At two of a server cooler's four studs, this part keeps a nut captive and carries a wire hook; from the stud's axis on the seat, x runs inboard, y toward the cooler's middle and z up, and there is room from x −10.2 to 9.4 and up to y 8.3. The nut has a 10 mm flange, 1.8 high, and an 8.4 mm barrel, must rise 4.8 mm and be changeable by hand, while the 1.5 mm wire turns about an axle at x −7.3, z 4.8, its bail needing stops at 40° and 22° above the seat and a click between them from its springy front arm at y −7.3, at 10 N or less. A catch pulls the wire down with 25 N at y −8.4; the seat offers 2.1 mm holes, 1.9 deep, at (6.8, −4.7) and (−5, 4.6), with 5.2 mm bores beneath, and 40,000 V-0 parts a year must stand 80 °C.

One moulding in polycarbonate V-0 can do both jobs.

The cage is 11 mm across and lets the nut rise 5.8 mm, 1 mm more than it must. Above it a 9.2 mm lip holds the flange and leaves the barrel 0.4 mm of play where the lip is round. Inboard the lip ends in two jaws 7.4 mm apart, so a worn nut, tilted and pushed, can snap out between them.

The axle lies in a 1.7 mm bearing, 7.4 mm long. The 25 N pull acts 6.3 mm beyond its end, so the far end of the axle lifts with 25 × 6.3/7.4 = 21 N. The bearing is moulded open for the wire, and its outer wall is then folded over warm to take that lift.

The plate's edge stops the upright leg, and a post stops the lowered bail. A round rib stands 0.55 mm into the front arm's path, midway between the stops. Two 2 mm pegs are heat-staked into 3.6 mm heads below the seat.

The part in FreeCAD (millimetres):

```python
"""Left holder."""

from math import asin, cos, degrees, radians, sin, sqrt, tan
import FreeCAD as App
import Part
from FreeCAD import Vector

SEAT_Z = 5.5
STAKE_Z = 3.6
PEGS = [(6.8, -4.7), (-5, 4.6)]
PEG_D = 2
NUT_FLANGE_H = 1.8
THREAD_PITCH = 0.8
NUT_TURNS = 6
NUT_LIFT = NUT_TURNS * THREAD_PITCH  # the stud lifts the nut so far; screwed down, the nut then draws the stud further in
NUT_FLOAT = NUT_LIFT + 1  # with room for a high stud
WIRE_D, WIRE_BEND, SWING = 1.5, 2, 18
PIVOT_X, PIVOT_Z = -7.3, 4.8
ARM_ANGLE = 40
ARM_Y = 7.3
PLATE_T, HOLDER_H, DRAFT = 1.6, 9, 0.6
LAP = 0.1  # where two parts of the mould pass each other
PLATE_OUT, PLATE_IN, PLATE_CORNER, CHEEK_Y, POST = -9.7, 8.4, 1, 6.6, (-3, 0.8)
CAGE_R, LIP_R, LIP_Z = 5.5, 4.6, NUT_FLANGE_H + NUT_FLOAT  # the nut can follow its stud 0.4 to any side
MOUTH, JAW_END = 7.4, 3  # the lip ends in two jaws; pushed inward, a worn nut clicks out between them
SPINE_Y, CHEEK_X = -4.4, -5.1
DETENT, DETENT_H, DETENT_R = (10, 11), 0.55, 1.8  # a round rib, from and to these radii about the axle
TAB_T, TAB_H = 1.8, 12  # the front jaw rises behind the locked arm to carry the rib
AXLE_HOLE, BEARING_H = 1.7, 7.2  # the outer wall is folded warm over the axle, by a tool that stops at this height
HEAD_D, HEAD_H, PEG_SPARE = 3.6, 1, 3.5  # a peg's staked head, and the length that forms it
AXLE = (-2.1, ARM_Y - WIRE_BEND)  # ends of the axle's straight length
UNLOCKED, HALF_LOCKED = radians(ARM_ANGLE - SWING), radians(ARM_ANGLE - SWING / 2)
STOP_X = PIVOT_X + (HOLDER_H - PIVOT_Z + WIRE_D / 2 / cos(UNLOCKED)) / tan(UNLOCKED)

UP = Vector(0, 0, 1)


def lines(points):
    """Straight edges from point to point, at z = 0."""
    corners = [Vector(x, y, 0) for x, y in points]
    return [Part.LineSegment(a, b).toShape() for a, b in zip(corners, corners[1:])]


def span(x0, x1, y0, y1):
    """The edges of a rectangle, by its limits."""
    return lines([(x0, y0), (x1, y0), (x1, y1), (x0, y1), (x0, y0)])


def block(x0, x1, y0, y1, z0, z1):
    """A box, by its limits."""
    return Part.makeBox(x1 - x0, y1 - y0, z1 - z0, Vector(x0, y0, z0))


def drafted(outline, height):
    """A prism that narrows upward by DRAFT, on counterclockwise edges at z = 0. Cones round its inward corners."""
    inset = height * tan(radians(DRAFT))

    def top_corner(before, after):
        """Where the top of one side ends, and that of the next begins."""
        corner = after.valueAt(after.FirstParameter) + UP * height
        n0 = UP.cross(before.tangentAt(before.LastParameter))
        n1 = UP.cross(after.tangentAt(after.FirstParameter))
        if n0.cross(n1).z < -1e-6:
            return corner + n0 * inset, corner + n1 * inset
        meet = corner + (n0 + n1) * (inset / (1 + n0.dot(n1)))
        return meet, meet

    sides = []
    for i, edge in enumerate(outline):
        start, end = edge.valueAt(edge.FirstParameter), edge.valueAt(edge.LastParameter)
        start_top = top_corner(outline[i - 1], edge)[1]
        end_top, next_top = top_corner(edge, outline[(i + 1) % len(outline)])
        if isinstance(edge.Curve, Part.Circle):
            angle = degrees(edge.LastParameter - edge.FirstParameter)
            sides.append(Part.LineSegment(start, start_top).toShape().revolve(edge.Curve.Center, UP, angle))
        else:
            sides.append(Part.Face(Part.makePolygon([start, end, end_top, start_top, start])))
        gap = (end_top - next_top).Length
        if gap > 1e-6:
            angle = degrees(2 * asin(gap / 2 / inset))
            sides.append(Part.LineSegment(end, next_top).toShape().revolve(end, UP, angle))

    top = [e for side in sides for e in side.Edges if all(v.Z > height / 2 for v in e.Vertexes)]
    ends = [Part.Face(Part.Wire(outline)), Part.Face(Part.Wire(top))]
    return Part.Solid(Part.Shell(sides + ends))


def holder_cores():
    """Openings from below: the nut's cage under its lip, and one that hollows the bearing block."""
    side = JAW_END + LAP
    side_y = sqrt(CAGE_R**2 - side**2)
    cage = drafted(
        [Part.Arc(Vector(0, CAGE_R, 0), Vector(-CAGE_R, 0, 0), Vector(0, -CAGE_R, 0)).toShape()]
        + lines([(0, -CAGE_R), (side, -CAGE_R), (side, -side_y)])
        + [Part.Arc(Vector(side, -side_y, 0), Vector(CAGE_R, 0, 0), Vector(side, side_y, 0)).toShape()]
        + lines([(side, side_y), (side, CAGE_R), (0, CAGE_R)]),
        LIP_Z,
    )
    hollow = drafted(
        span(PLATE_OUT + PLATE_T, -CAGE_R - PLATE_T, AXLE[0] + PLATE_T, AXLE[1] - PLATE_T),
        PIVOT_Z - AXLE_HOLE / 2 - PLATE_T,
    )
    return [cage, hollow]


def detent():
    """The front arm clicks over this rib, and rests at its foot on either side. It stands near the arm's bend into the bail, 13.5 from the axle, since the arm's other end, beside the axle, is free and lags as the bail twists."""
    axle = Vector(PIVOT_X, WIRE_D / 2 - ARM_Y, PIVOT_Z)
    along = Vector(cos(HALF_LOCKED), 0, sin(HALF_LOCKED))
    across = Vector(sin(HALF_LOCKED), 0, -cos(HALF_LOCKED))
    tab = drafted(span(POST[0], JAW_END, -CHEEK_Y, TAB_T - CHEEK_Y), TAB_H - PLATE_T)
    tab = tab.translated(Vector(0, 0, PLATE_T))
    half_width = sqrt(DETENT_R**2 - (DETENT_R - DETENT_H - LAP) ** 2)
    foot = axle + along * DETENT[0]
    a = foot + Vector(0, LAP, 0) - across * half_width
    b = foot + Vector(0, -DETENT_H, 0)
    c = foot + Vector(0, LAP, 0) + across * half_width
    profile = Part.Wire([Part.Arc(a, b, c).toShape(), Part.LineSegment(c, a).toShape()])
    rib = Part.Face(profile).extrude(along * (DETENT[1] - DETENT[0]))
    above = block(-2 * TAB_H, 2 * TAB_H, -2 * TAB_H, 2 * TAB_H, 0, TAB_H)
    above.Placement = App.Placement(axle, App.Rotation(Vector(0, 1, 0), -ARM_ANGLE))
    return tab.fuse(rib).cut(above)


staked = True

wall_in, wall_out, back = PIVOT_X + AXLE_HOLE / 2, PIVOT_X - AXLE_HOLE / 2, ARM_Y + WIRE_D / 2
peg_length = SEAT_Z - STAKE_Z + (0 if staked else PEG_SPARE)

leg_x = PIVOT_X + WIRE_D / 2  # the locked leg stops here
plate = Part.Face(Part.Wire(lines([
    (leg_x, -CHEEK_Y), (PLATE_IN, -CHEEK_Y), (PLATE_IN, back), (POST[0], back),
    (POST[0], CHEEK_Y), (PLATE_OUT, CHEEK_Y), (PLATE_OUT, AXLE[0]), (leg_x, AXLE[0]),
    (leg_x, -CHEEK_Y),
]))).extrude(Vector(0, 0, PLATE_T))
corners = [
    e for e in plate.Edges
    if all(abs(v.X - PLATE_IN) < 1e-6 for v in e.Vertexes) and abs(e.Vertexes[0].Z - e.Vertexes[-1].Z) > 1e-6
]
plate = plate.makeFillet(PLATE_CORNER, corners)

# bearing block and the nut's cage; the wire's arms are sprung against its cheeks
holder = drafted(
    lines([
        (PLATE_OUT, AXLE[0]), (wall_in, AXLE[0]), (wall_in, SPINE_Y), (POST[0], -CHEEK_Y), (JAW_END, -CHEEK_Y),
        (JAW_END, CHEEK_Y), (CHEEK_X, CHEEK_Y), (wall_in, AXLE[1]), (PLATE_OUT, AXLE[1]),
        (PLATE_OUT, AXLE[0]),
    ]),
    HOLDER_H - PLATE_T,
).translated(Vector(0, 0, PLATE_T))

# the unlocked bail lands on this post
post = drafted(span(STOP_X, PLATE_IN - PLATE_CORNER, CAGE_R, back), HOLDER_H - PLATE_T)
post = post.translated(Vector(0, 0, PLATE_T))

part = plate.fuse(holder).fuse(post).fuse(detent())
for core in holder_cores():
    part = part.cut(core)

# lip and jaws
part = part.cut(Part.makeCylinder(LIP_R, HOLDER_H - LIP_Z, Vector(0, 0, LIP_Z)))
part = part.cut(block(0, CAGE_R, -MOUTH / 2, MOUTH / 2, LIP_Z, HOLDER_H))

# opening beside the front post
part = part.cut(block(POST[1], JAW_END + LAP, -ARM_Y, 0, PLATE_T, LIP_Z))

axle_length = AXLE[1] - AXLE[0]
part = part.cut(
    Part.makeCylinder(AXLE_HOLE / 2, axle_length, Vector(PIVOT_X, AXLE[0], PIVOT_Z), Vector(0, 1, 0))
)
if staked:
    part = part.cut(block(wall_out, wall_in, AXLE[0], AXLE[1], PIVOT_Z, PIVOT_Z + AXLE_HOLE / 2))
    part = part.cut(block(PLATE_OUT, wall_in + LAP, AXLE[0], AXLE[1], BEARING_H, HOLDER_H))
else:
    slot = [
        Vector(x, AXLE[0], z)
        for x, z in [
            (wall_out, PIVOT_Z), (wall_in, PIVOT_Z), (wall_in + LAP, HOLDER_H), (wall_out - LAP, HOLDER_H),
            (wall_out, PIVOT_Z),
        ]
    ]
    part = part.cut(Part.Face(Part.makePolygon(slot)).extrude(Vector(0, axle_length, 0)))

for x, y in PEGS:
    peg = Part.makeCone(
        PEG_D / 2, PEG_D / 2 - peg_length * tan(radians(DRAFT)), peg_length, Vector(x, y, 0), Vector(0, 0, -1)
    )
    part = part.fuse(peg)
    if staked:
        part = part.fuse(Part.makeCylinder(HEAD_D / 2, HEAD_H, Vector(x, y, -peg_length - HEAD_H)))

result = part.removeSplitter()
Part.show(result)
```
